- Holds the front bearing of a peristaltic pump's rotor. A 19.3 mm tube is laid in over its top.
- Datum: rotor axis and the head's back. Sizes in mm: (across, up), z forward.
- Base: meets it at z 36, below the rotor. Two 5 mm dowels at (±52, −46) stand 6 proud; two M6 screws at (±30, −58) reach 10 in.
- Three M6 screws pass through at (±69, −33) and (0, −68), with washers at z 70. A second head may lie there, its 16 mm shaft tail entering.
- Rotor: 42 radius; 80 mm disc to z 58.5; bearing 30 × 7 from z 60; shaft to z 68.
- Tube guides at both sides: 31.8 wide about z 36, down to −26.9, lower corners 13.
- Pressure block: slides up behind it, front at z 51 there, tilting 0.4. Shut, its front wall arches over this part's upper edges, 2 mm off, and reaches z 58.
- The tube pushes the rotor down with 400 N at z 36, midway between its bearings.
- Wiped with ethanol. 200 a year.

The tube must go in from the front, so this part can hold on to the base only below the rotor. It is one piece of 6061-T6, milled and chromed: a face plate, with a wall at its foot that reaches back to the base.

- **Low top:** the upper edges fall away at 36° from a rounded peak 48.6 mm above the axis. They run about 5 mm outside the 85 mm recess for the disc, which keeps the way in for the tube large.
- **Bearing seat:** 30.01 mm, with 0.3 mm of spare depth, so the bearing can slide and is not pinched end to end. It takes half the load, 200 N.
- **Dowels:** they line the seat up with the base and can carry that load's shear alone: 200 / (2 × 19.6 mm²) = 5 MPa. The screws must hold the tipping: the bearing's middle is 27.5 mm in front of the joint, so 200 × 27.5 = 5500 N mm. About the bottom edge, 17 mm below the two M6 screws, that is 5500 / (2 × 17) = 160 N each, which is little for M6.
- **Passing block:** the plate starts at z 52, 1 mm in front of the block. A 3 mm chamfer leads a tilted block past.
- **Front:** a 22 mm hole admits a second head's shaft. Pads carry the three washers.

The model, in OpenSCAD:

```openscad
// Front support.

$fn = 180;
eps = 0.01;

HEAD_HALF = 82;
HEAD_BOTTOM = -75;
HEAD_CORNER = 46;
SHOULDER_Y = -1;
PEAK_Y = 58.5;
PEAK_R = 42;
PEAK_SLOPE = atan2(PEAK_Y - SHOULDER_Y, HEAD_HALF);
BASE_T = 20;
TUBE_Z = 36;
SUPPORT_Z = 52;
FACE_Z = 70;
SUPPORT_BEVELS = [[8, 9], [7, 3]];  // wide, deep
SUPPORT_LEAD = 3;
HEAD_SCREWS = [[-69, -33], [69, -33], [0, -68]];
LUG_R = 6;
LUG_DRAFT = 15;
BODY_SCREWS = [[-30, -58], [30, -58]];
BODY_DOWELS = [[-52, -46], [52, -46]];
DOWEL_DRILL = 4.8;
DISC_T = 6;
DISC_SPAN = 33;
DISC_RECESS = 85;
ROTOR_ROOM = 45;
DISC_Z = [TUBE_Z - DISC_SPAN / 2 - DISC_T, TUBE_Z + DISC_SPAN / 2];
SHAFT_BEARING = [17, 30, 7];
BEARING_Z = [5, 60];
END_PLAY = 0.3;
BEARING_SEAT = SHAFT_BEARING[1] + 0.01;
SHAFT_HOLE = 22;
GUIDE_Y = [-27, 3];
GUIDE_R = 13;

BEVEL_Z = FACE_Z - SUPPORT_BEVELS[0][1] - SUPPORT_BEVELS[1][1];

function arc(centre, r, from, to, steps = $fn / 4) =
    [for (i = [0:steps])
        let (a = from + (to - from) * i / steps)
        centre + r * [cos(a), sin(a)]];

// Flat-bottomed or through holes along z, open at the start.
module bore(d, start, end, places = [[0, 0]]) {
    for (p = places)
        translate([p[0], p[1], start - eps])
            cylinder(d = d, h = end - start + eps);
}

// Chamfers the mouths of holes that run from z in this way.
module lead_in(d, z, way, places = [[0, 0]], size = 0.5) {
    for (p = places)
        translate([p[0], p[1], z])
            rotate([90 - 90 * way, 0, 0])
                translate([0, 0, -eps])
                    cylinder(r1 = d / 2 + size + eps, r2 = d / 2 - eps, h = size + 2 * eps);
}

// Blind dowel holes; the drill goes deeper than the reamer.
module reamed(d, start, depth, places) {
    bore(d, start, start + depth, places);
    bore(DOWEL_DRILL, start, start + 1.1 * depth, places);
}

// The outline, with its roof drawn in by lead.
module support_outline(lead = 0) {
    corner_x = HEAD_HALF - HEAD_CORNER;
    corner_y = HEAD_BOTTOM + HEAD_CORNER;
    shoulder = SHOULDER_Y - lead / cos(PEAK_SLOPE);
    polygon(concat(
        arc([corner_x, corner_y], HEAD_CORNER, -90, 0),
        [[HEAD_HALF, shoulder]],
        arc([0, PEAK_Y - PEAK_R / cos(PEAK_SLOPE)], PEAK_R - lead,
            90 - PEAK_SLOPE, 90 + PEAK_SLOPE),
        [[-HEAD_HALF, shoulder]],
        arc([-corner_x, corner_y], HEAD_CORNER, 180, 270)
    ));
}

module lug_outline() {
    half = (2 * LUG_R + 10) * tan(30);
    hull() {
        circle(LUG_R);
        polygon([[-half, -10], [half, -10], [0, 0]]);
    }
}

// Pads under the heads of the three long screws.
module lugs() {
    angles = [90, -90, 180];
    for (i = [0:2])
        translate(HEAD_SCREWS[i])
            rotate(angles[i])
                hull() {
                    translate([0, 0, BEVEL_Z - eps])
                        linear_extrude(eps)
                            offset(delta = (FACE_Z - BEVEL_Z) * tan(LUG_DRAFT))
                                lug_outline();
                    translate([0, 0, FACE_Z - eps])
                        linear_extrude(eps)
                            lug_outline();
                }
}

// The wall below the rotor, with a channel for the tube guides.
module trough(start, end) {
    difference() {
        translate([0, 0, start])
            linear_extrude(end - start + eps)
                difference() {
                    support_outline();
                    translate([-HEAD_HALF - 1, GUIDE_Y[0] + GUIDE_R])
                        square([2 * HEAD_HALF + 2, 100]);
                    circle(ROTOR_ROOM);
                }
        rotate([90, 0, 90])
            linear_extrude(2 * (HEAD_HALF + 1), center = true)
                translate([0, TUBE_Z])
                    offset(r = GUIDE_R)
                        square([-2 * GUIDE_Y[0] - 2 * GUIDE_R,
                                SUPPORT_Z - BASE_T - 2 * GUIDE_R], center = true);
    }
}

// The plate, with a lead-in under its roof and two bevels around its face.
module plate() {
    wide1 = SUPPORT_BEVELS[0][0];
    wide2 = SUPPORT_BEVELS[1][0];
    deep2 = SUPPORT_BEVELS[1][1];
    hull() {
        translate([0, 0, SUPPORT_Z])
            linear_extrude(eps)
                support_outline(SUPPORT_LEAD);
        translate([0, 0, SUPPORT_Z + SUPPORT_LEAD])
            linear_extrude(BEVEL_Z - SUPPORT_Z - SUPPORT_LEAD)
                support_outline();
        translate([0, 0, FACE_Z - deep2 - eps])
            linear_extrude(eps)
                offset(delta = -wide1)
                    support_outline();
        translate([0, 0, FACE_Z - eps])
            linear_extrude(eps)
                offset(delta = -wide1 - wide2)
                    support_outline();
    }
}

module support() {
    difference() {
        union() {
            plate();
            intersection() {
                lugs();
                linear_extrude(FACE_Z + 1)
                    support_outline();
            }
            trough(TUBE_Z, SUPPORT_Z);
        }
        bore(DISC_RECESS, SUPPORT_Z, DISC_Z[1] + DISC_T + 1);
        bore(BEARING_SEAT, SUPPORT_Z, BEARING_Z[1] + SHAFT_BEARING[2] + END_PLAY);  // the front bearing floats
        lead_in(BEARING_SEAT, DISC_Z[1] + DISC_T + 1, 1);
        bore(SHAFT_HOLE, SUPPORT_Z, FACE_Z + eps);
        lead_in(SHAFT_HOLE, FACE_Z, -1, size = 0.8);
        bore(6.6, TUBE_Z, FACE_Z + eps, HEAD_SCREWS);
        bore(6, TUBE_Z, TUBE_Z + 13, BODY_SCREWS);
        bore(5, TUBE_Z, TUBE_Z + 16, BODY_SCREWS);
        reamed(5.03, TUBE_Z, 8, BODY_DOWELS);
        lead_in(5.03, TUBE_Z, 1, BODY_DOWELS);
    }
}

support();
```
